Behind the bulkhead of a laboratory instrument, one piece has to bed a power supply, two fans and a circuit board, and lead their air. Measured from the middle, the bulkhead's rear face and the chassis floor, the supply fills -150 to 30 across, 10 to 106 back and 61.5 up. The board is 288 × 96.5 × 1.6 mm, centred, starts 9 back, and has its underside 129.3 up. A motor on its plate reaches in at 89 to 155 across, as far as 38.5 back and 48.5 up. A rod 6 wide rises through the floor at the bulkhead, 137.5 left and up to 13.5 high, and moves as far as 4.5 back to push the supply's switch. The supply's lead leaves its top 25 left and 19 back; its earth lead, 3 thick, runs along the floor 92 back, to a screw at 50 across. An 80 mm fan feeds the board from the rear panel's vents at 13 to 150 across, up to 53 high; a 60 mm fan, 95 left and 54 back, blows this air on into the supply's top, and it leaves through slots in the floor. Both are 25 thick. The side walls stand at ±156.5, but screw ends reach in to ±151.5 over the first 16 mm and beyond 90 mm back. The rear panel is at 106. We need 2,000 a year.

The piece has to hold four unlike things without screws, so I mould it from expanded polypropylene beads; at 2,000 a year the mould replaces a set of brackets. It fills the space from the floor to the board's upper face, 131 mm. It is 312 wide in the middle and 302 at front and rear, where the screw ends reach in.

Supply, motor, intake air, switch rod and earth lead have rooms open from below; board and fans drop in from above, so two mould halves form everything, with 1° of draft on the deep walls. The board rests on a ledge 3 mm wide at its sides, over a hollow 8 mm deep for air and solder joints. The fans sit in square pockets, 0.3 mm wider than the fans at the mouth; the draft makes them 0.9 mm narrower than the fans at the floor, so that the foam grips. Below are round ducts of 76 and 56 mm: one opens to the rear vents, the other onto the supply. Channels beside the fans take their leads up to the board. Two pegs locate the foam half that closes the top.

CAD program (build123d, mm):

```python
"""Lower foam. Expanded polypropylene: it beds supply, fans and main board, and leads the air.

x = 0 is the middle, y = 308 the bulkhead's rear face, and z = 12.5 the chassis floor; y points to the rear, z up."""

import math
from build123d import *

X, Y, Z = "X", "Y", "Z"
RIGHT = (1, 0, 0)
REAR = (0, 1, 0)
UP = (0, 0, 1)
SIDES = (-1, 1)
HALF = 172.5
DEPTH = 424
DRAFT = 1
BUTTON_X = -137.5
SHEET = 1
CHASSIS_REAR = 414
CHASSIS_Z = 11.5
FLOOR = CHASSIS_Z + SHEET
SUPPLY = (-150, 30, 318, CHASSIS_REAR, 74)
EARTH = (50, 400)
BOARD_T, BOARD_Z, BOARD_HALF, BOARD_FRONT, BOARD_REAR = 1.6, 141.8, 144, 317, 413.5
FOAM_FRONT, FAN_Z, FOAM_PEGS = 308, 100, [(s * 149, 360) for s in SIDES]
MAIN_FAN, EXHAUST_FAN = (92, 364, 80), (-95, 362, 60)


def rect(u0, u1, v0, v1, r=0):
    with BuildSketch(mode=Mode.PRIVATE) as sketch:
        with Locations(((u0 + u1) / 2, (v0 + v1) / 2)):
            RectangleRounded(abs(u1 - u0), abs(v1 - v0), r) if r else Rectangle(abs(u1 - u0), abs(v1 - v0))
    return sketch.sketch


def rects(w, h, *centres, r=0):
    with BuildSketch(mode=Mode.PRIVATE) as sketch:
        with Locations(*centres):
            RectangleRounded(w, h, r) if r else Rectangle(w, h)
    return sketch.sketch


def discs(d, *centres):
    with BuildSketch(mode=Mode.PRIVATE) as sketch:
        with Locations(*(centres or [(0, 0)])):
            Circle(d / 2)
    return sketch.sketch


def pad(axis, start, end, sketch, draft=0, mode=Mode.ADD):
    """Extrudes a sketch along an axis; it narrows toward the end by the draft. A sketch across X is in (y, z), across Y in (x, z)."""
    plane = {X: Plane.YZ.offset(start), Y: Plane.XZ.offset(-start), Z: Plane.XY.offset(start)}[axis]
    way = Vector({X: RIGHT, Y: REAR, Z: UP}[axis]) * math.copysign(1, end - start)
    faces = [plane * face for face in sketch.faces()]
    return extrude([f if f.normal_at().dot(way) > 0 else -f for f in faces], abs(end - start), dir=way, taper=draft, mode=mode)


def pocket(axis, start, end, sketch, draft=0):
    return pad(axis, start, end, sketch, draft, Mode.SUBTRACT)


def lower_foam_rooms():
    """Plan and height of the rooms for the supply, the X motor, the main fan's air, the power rod and the earth lead."""
    x0, x1, y0, y1, high = SUPPLY
    return ((rect(x0 - 1.2, x1 + 1.2, y0 - 1.2, DEPTH), high), (rect(84, HALF, 300, 350), 64), (rect(40, 146, 356, DEPTH), 68), (rects(16, 24, (BUTTON_X, y0 - 10)), 32),
            (rect(x1, 42, EARTH[1] - 3, EARTH[1] + 3), 22))


top, y0, high = BOARD_Z + BOARD_T, SUPPLY[2], SUPPLY[4]
with BuildPart() as foam:
    pad(Z, FLOOR, top, rect(-156, 156, 326, 396) + rect(-151, 151, FOAM_FRONT, BOARD_REAR), DRAFT)
    pad(Z, top, top + 5, discs(5, *FOAM_PEGS), 3 * DRAFT)
    for room, height in lower_foam_rooms():
        pocket(Z, FLOOR, height, room, DRAFT)
    pocket(Z, top, BOARD_Z, rect(-BOARD_HALF - 0.1, BOARD_HALF + 0.1, BOARD_FRONT - 0.1, DEPTH))
    pocket(Z, BOARD_Z, BOARD_Z - 8, rect(-BOARD_HALF + 3, BOARD_HALF - 3, BOARD_FRONT + 3, BOARD_REAR - 6), DRAFT)
    for (x, y, size), low in ((MAIN_FAN, 68), (EXHAUST_FAN, high)):
        pocket(Z, BOARD_Z - 8, FAN_Z, rects(size + 0.3, size + 0.3, (x, y)), DRAFT)
        pocket(Z, FAN_Z, low, discs(size - 4, (x, y)), DRAFT)
        pocket(Z, top, FAN_Z + 12, rect(x - 5, x + 5, 300, y - size / 2 + 2), DRAFT)  # way for the fan's lead
    pocket(Z, top, high, rect(-36, -14, 300, y0 + 16), DRAFT)  # way for the supply's lead

result = foam.part
```
